This is the top cover of a folding toy drone with four rotors, flown in dry weather and handled by children. We need 300,000 a year.

Datum: x from the centre plane, y toward the tail, z up from the floor.
- It stands on a deck at z 26.7. Four 1.4 x 5 mm tapping screws come up through 1 mm seats ending at z 34, at (±7, -35.2) and (±11.4, 30).
- It caps both front arm hinges at (±19.2, -23.2). The arm's root tops out at z 37 and carries a 4.4 mm stub, 2 mm high. The arms swing through the sides between y -38 and -9.
- Each stub pushes sideways with up to 11 N.
- A nose piece fits under its front: top at z 36.3, back at y -51.2.
- The power button at (0, -17.1) is 9.1 mm across. Its 11.2 mm flange tops out at z 40.8 and must never be held down.
- Leads inside reach z 40.1; folded blades pass above at z 44.6.

The shell has to cover the leads, stay under the blades and hold two hinge stubs, all in about 17 mm of height. I mould it in ABS, which is tough and takes tapping screws. The sides are 1.0 mm and the roof 1.1 mm. The roof crowns at z 43, and three raised arrows add 0.5 mm, so the blades still clear it by about 1 mm.

The arm pockets and the nose's mouth run down to the rim. The core can then shut them off, and the mould needs no slide. The sides lean 1.5° for release.

Each hinge socket is bored 4.6 mm for the 4.4 mm stub and starts at z 37.2, leaving the root 0.2 mm to turn. The bore is 2.2 mm deep and ends at z 39.4, because the roof slopes down to about z 40.5 over its outer edge: that leaves about 1.1 mm of roof there. A bore 2.8 mm deep would leave only about 0.5 mm, 0.6 mm short. The stub still clears, as it reaches z 39.2 at most. The four screw bosses are 3.4 mm across at their faces on z 34, and each screw gets 4 mm of thread. The button's collar ends 0.5 mm above its flange, so the shell can't press the switch. The hole there is 9.7 mm.

CAD program (build123d, mm):

```python
"""Upper shell."""

import math
from functools import cache
from build123d import *

def tan(degrees):
    return math.tan(math.radians(degrees))


WALL = 1.0
DRAFT = 1.0
LEAD_IN = 0.3
RIB_DRAFT = 0.7
INSIDE_R = 0.5  # in the inner corners, between the walls and under the roof
PILOT = 1.1
BOSS_D = 3.4
FRONT = (73.5, -61, 27, -31)
PIVOT = (-66, 4.5)
ROOT_TOP = 10
STUB_D = 4.4
PIVOT_PLAY = 0.2
SEAT_Z = -0.3  # floor under the hinge
DECK_Z = FRONT[2] + SEAT_Z  # top of the frame's deck, on which the upper shell stands
SHELL_PLAN = [(14.5, -63.2), (23.6, -51), (26, -17.2), (19.2, -10.3), (19.2, 10), (17.7, 33.8), (10.4, 39.2), (8.8, 54.3)]
SHELL_DRAFT, SHELL_EDGE, ROOF_T = 1.5, 0.6, 1.1
ROOF = [(-66, 37.6, 12.6), (-48, 40.8, 14.8), (-30, 42.6, 14.6), (-10, 43, 14), (15, 42.6, 12.8), (38, 41, 11.4), (57, 38.2, 11)]  # y, crown, crease
ROOF_CAMBER, ROOF_FALL = 0.6, 14
SEAM, SEAM_Y, SEAM_W, SEAM_DEPTH = [(13.9, -28.1), (19.8, -3)], 38.6, 0.5, 0.2
ARROW_Y, ARROW_PITCH, ARROW_W, ARROW_L, ARROW_H = -1.2, 3.6, 2.9, 2.2, 0.5
POCKET_Y = (-38.2, -8.6)
BUTTON_Y, BUTTON_D, BUTTON_TOP, BUTTON_FLANGE, BUTTON_PLAY = -17.1, 9.1, 42.9, (11.2, 39.8, 40.8), 0.3
BUTTON_FLOAT = 0.5  # over its flange, so that the shell never holds the switch down
SHELL_SCREWS, TOWER_TOP = [(7, -35.2), (11.4, 30)], 34
NOSE_TOP = 36.3
NOSE_BACK = -51.2


def both_sides(*points):
    return [(s * x, y) for x, y in points for s in (1, -1)]


def level(z):
    return Plane.XY.offset(z)


def outline(half, z=0.0, inset=0.0, blend=0.0):
    """A face at height z, symmetric about x = 0, from its right half; blend rounds its six rear corners."""
    with BuildSketch(level(z)) as face:
        Polygon(*half, *[(-x, y) for x, y in reversed(half)], align=None)
        if blend:
            fillet(face.vertices().sort_by(Axis.Y)[-6:], blend)
        if inset:
            offset(amount=-inset, kind=Kind.INTERSECTION)
    return face.sketch


def pins(places, d, z0, z1, draft=DRAFT):
    """Round bosses or core pins, d across at z1 and growing toward their root at z0."""
    root = d / 2 + abs(z1 - z0) * tan(draft)
    with BuildPart() as pin:
        with Locations(*[(x, y, (z0 + z1) / 2) for x, y in places]):
            if draft:
                Cone(*((root, d / 2) if z1 > z0 else (d / 2, root)), abs(z1 - z0))
            else:
                Cylinder(d / 2, abs(z1 - z0))
    return pin.part


def bores(places, d, mouth, floor):
    """Straight seats with a lead-in at the mouth."""
    with BuildPart() as bore:
        add(pins(places, d, mouth, floor, draft=0))
        add(pins(places, d, mouth, mouth + math.copysign(LEAD_IN, floor - mouth), draft=45))
    return bore.part


def pilots(places, mouth, floor):
    """Cored holes for tapping screws, of the pilot's size at half depth."""
    return pins(places, PILOT - abs(floor - mouth) * tan(DRAFT), mouth, floor)


def ribs(places, size, z0, z1, draft=RIB_DRAFT):
    """Oblong ribs or cores, of that size at z1 and growing toward their root at z0."""
    grow = 2 * abs(z1 - z0) * tan(draft)
    with BuildPart() as rib:
        with BuildSketch(level(z0)):
            with Locations(*places):
                Rectangle(size[0] + grow, size[1] + grow)
        extrude(amount=z1 - z0, taper=draft)
    return rib.part


def arm_place(row, side):
    x, y, z, sweep = row
    return Pos(side * x, y, z) * Rot(0, 0, sweep if side > 0 else 180 - sweep)


FRONT_RIGHT = arm_place(FRONT, 1)


def plan_point(place, x, y):
    at = (place * Pos(x, y, 0)).position
    return abs(at.X), at.Y


FRONT_PIVOT = plan_point(FRONT_RIGHT, *PIVOT)


@cache
def roof(drop=0.0):
    """All that lies under the crowned, creased roof, lowered by drop."""
    with BuildPart() as form:
        for y, crown, crease in ROOF:
            z = crown - drop - ROOF_CAMBER
            eaves = z - (30 - crease) * tan(ROOF_FALL)
            with BuildSketch(Plane.XZ.offset(-y)):
                with BuildLine():
                    Polyline((crease, z), (30, eaves), (30, 20), (-30, 20), (-30, eaves), (-crease, z))
                    ThreePointArc((-crease, z), (0, crown - drop), (crease, z))
                make_face()
        loft()
    return form.part


@cache
def shell_form(inset, drop):
    tall = BUTTON_TOP + 2 - DECK_Z
    with BuildPart() as form:
        loft([outline(SHELL_PLAN, DECK_Z, inset), outline(SHELL_PLAN, DECK_Z + tall, inset + tall * tan(SHELL_DRAFT))], ruled=True)
        add(roof(drop), mode=Mode.INTERSECT)
    return form.part


@cache
def shell_openings():
    """The pockets of the front arms and the mouth that takes the nose."""
    with BuildPart() as openings:
        add(ribs(both_sides((24, sum(POCKET_Y) / 2)), (14, POCKET_Y[1] - POCKET_Y[0]), DECK_Z, FRONT[2] + ROOT_TOP + PIVOT_PLAY))
        add(ribs([(0, NOSE_BACK - 10)], (60, 20.2), DECK_Z, NOSE_TOP + 0.05))
    return openings.part


@cache
def make_upper_shell():
    socket_z, bosses = FRONT[2] + ROOT_TOP + PIVOT_PLAY, both_sides(*SHELL_SCREWS)
    with BuildPart() as seams:
        with BuildSketch(level(TOWER_TOP)):
            for grow, mode in ((SEAM_W / 2, Mode.ADD), (-SEAM_W / 2, Mode.SUBTRACT)):
                with BuildSketch(mode=mode) as panel:
                    add(outline([*SEAM, (25, -2), (25, 0)], 0, -grow))
                    fillet(panel.vertices().group_by(Axis.Y)[0], 1.5 + grow)
            with Locations((0, SEAM_Y)):
                Rectangle(30, SEAM_W)
            with Locations((0, 0)):
                Rectangle(60, 8, mode=Mode.SUBTRACT)
        extrude(amount=12)
        add(roof(SEAM_DEPTH), mode=Mode.SUBTRACT)
    with BuildPart() as arrows:
        with BuildSketch(level(TOWER_TOP)):
            with Locations(*[(0, ARROW_Y + k * ARROW_PITCH) for k in range(3)]):
                Polygon((-ARROW_W / 2, 0), (ARROW_W / 2, 0), (0, ARROW_L), align=None)
        extrude(amount=12)
        add(roof(-ARROW_H), mode=Mode.INTERSECT)
        add(roof(ROOF_T / 2), mode=Mode.SUBTRACT)
    with BuildPart() as inside:
        # Screw bosses, sockets for the arms' stubs and the button's collar
        add(pins(bosses, BOSS_D, BUTTON_TOP, TOWER_TOP))
        add(pins(both_sides(FRONT_PIVOT), STUB_D + PIVOT_PLAY + 2 * WALL, BUTTON_TOP, socket_z))
        add(pins([(0, BUTTON_Y)], BUTTON_FLANGE[0] + 1, BUTTON_TOP, BUTTON_FLANGE[2] + BUTTON_FLOAT))
        add(roof(ROOF_T / 2), mode=Mode.INTERSECT)
    with BuildPart() as shell:
        add(shell_form(0, 0))
        sides = [f for f in shell.faces() if abs(f.normal_at().Z) < 0.1]
        fillet([e for f in sides for e in f.edges() if e.bounding_box().min.Z > DECK_Z + 1], SHELL_EDGE)
        with BuildPart(mode=Mode.SUBTRACT) as room:
            add(shell_form(WALL, ROOF_T))
            sides = [f for f in room.faces() if abs(f.normal_at().Z) < 0.1]
            fillet([e for f in sides for e in f.edges() if e.bounding_box().max.Z > DECK_Z + 1], INSIDE_R)
        add(shell_openings(), mode=Mode.SUBTRACT)
        add(seams.part, mode=Mode.SUBTRACT)
        add([arrows.part, inside.part])
        add(pilots(bosses, TOWER_TOP, TOWER_TOP + 5.5), mode=Mode.SUBTRACT)
        add(bores(both_sides(FRONT_PIVOT), STUB_D + PIVOT_PLAY, socket_z, socket_z + 2.2), mode=Mode.SUBTRACT)  # any deeper would thin the sloping roof
        add(bores([(0, BUTTON_Y)], BUTTON_D + 2 * BUTTON_PLAY, BUTTON_FLANGE[2] + BUTTON_FLOAT, BUTTON_TOP + 1), mode=Mode.SUBTRACT)
    return shell.part


result = make_upper_shell()
```
